If an electric cylinder overruns its stroke, the piston must land softly at the rod end. Design the soft stop. Its datum is the face of the end cap's spigot, on which it rests.

- The rod through its middle is 25 mm thick and must not rub on it.
- The tube around it has a 45 mm seat, which goes on for 1 mm past the spigot. A cone of 20° to the axis then narrows it to the 40 mm bore.
- The piston, 39.4 mm across, must first touch 20 mm from the spigot's face.
- It may press with 5.1 kN, and should sink in by only a few millimetres.
- The stop must stay in place without screws or glue, and come out freely once the cap is off.
- Some grease, room temperature, rare use. 300 a year.

I choose a polyurethane ring of 92 Shore A: tough, resistant to grease, and firm enough for a short stop. At 300 a year it is turned from rod.

The ring is 20 mm high, with a 27 mm bore and a 37 mm outside. That leaves 1 mm around the rod and 1.5 mm to the tube's bore, into which it can bulge. Rubber needs this room, since it hardly loses volume. At 5.1 kN the ring sees 5,100 / 503 mm² = 10 MPa. I expect it to sink by about 4 mm, which a press test should confirm.

A rim at the foot holds it. It is 44.6 mm across, 2.65 mm high, and tapers to 43.8 mm along the tube's cone. The cap's spigot closes over it, so the rim is caught between the two and is free again once the cap is off.

CAD program (CadQuery, mm):

```python
"""Front buffer."""

import math
import cadquery as cq

LEAD_IN = 0.5  # chamfer at the rim's foot and on both edges of the top
BARREL_SEAT = 45
BARREL_SEAT_L = 7
ENTRY_ANGLE = 20  # to the axis: the cone that leads from the tube's seat into its bore
SPIGOT_L = 6
BUFFER_H = 20
FRONT_BUFFER = (27, 37)


def entry_depth(d):
    """How far from the barrel's end its entry cone has narrowed to d."""
    return BARREL_SEAT_L + (BARREL_SEAT - d) / 2 / math.tan(math.radians(ENTRY_ANGLE))


BUFFER_CONE = [(d, entry_depth(d) - SPIGOT_L) for d in (BARREL_SEAT - 0.4, BARREL_SEAT - 1.2)]
BUFFER_RIM = BUFFER_CONE[1][1]


def buffer_section(bore, outside):
    """Its rim is caught between a spigot and the barrel's entry cone."""
    return [(bore, 0), (BUFFER_CONE[0][0], 0), *BUFFER_CONE, (outside, BUFFER_RIM), (outside, BUFFER_H), (bore, BUFFER_H)]


buffer = (
    cq.Workplane("XZ")
    .polyline([(d / 2, z) for d, z in buffer_section(*FRONT_BUFFER)])
    .close()
    .revolve(360, (0, 0), (0, 1))
)
buffer = buffer.faces(">Z").edges().chamfer(LEAD_IN)
buffer = buffer.faces("<Z").edges(cq.selectors.RadiusNthSelector(-1)).chamfer(LEAD_IN)

result = buffer
```
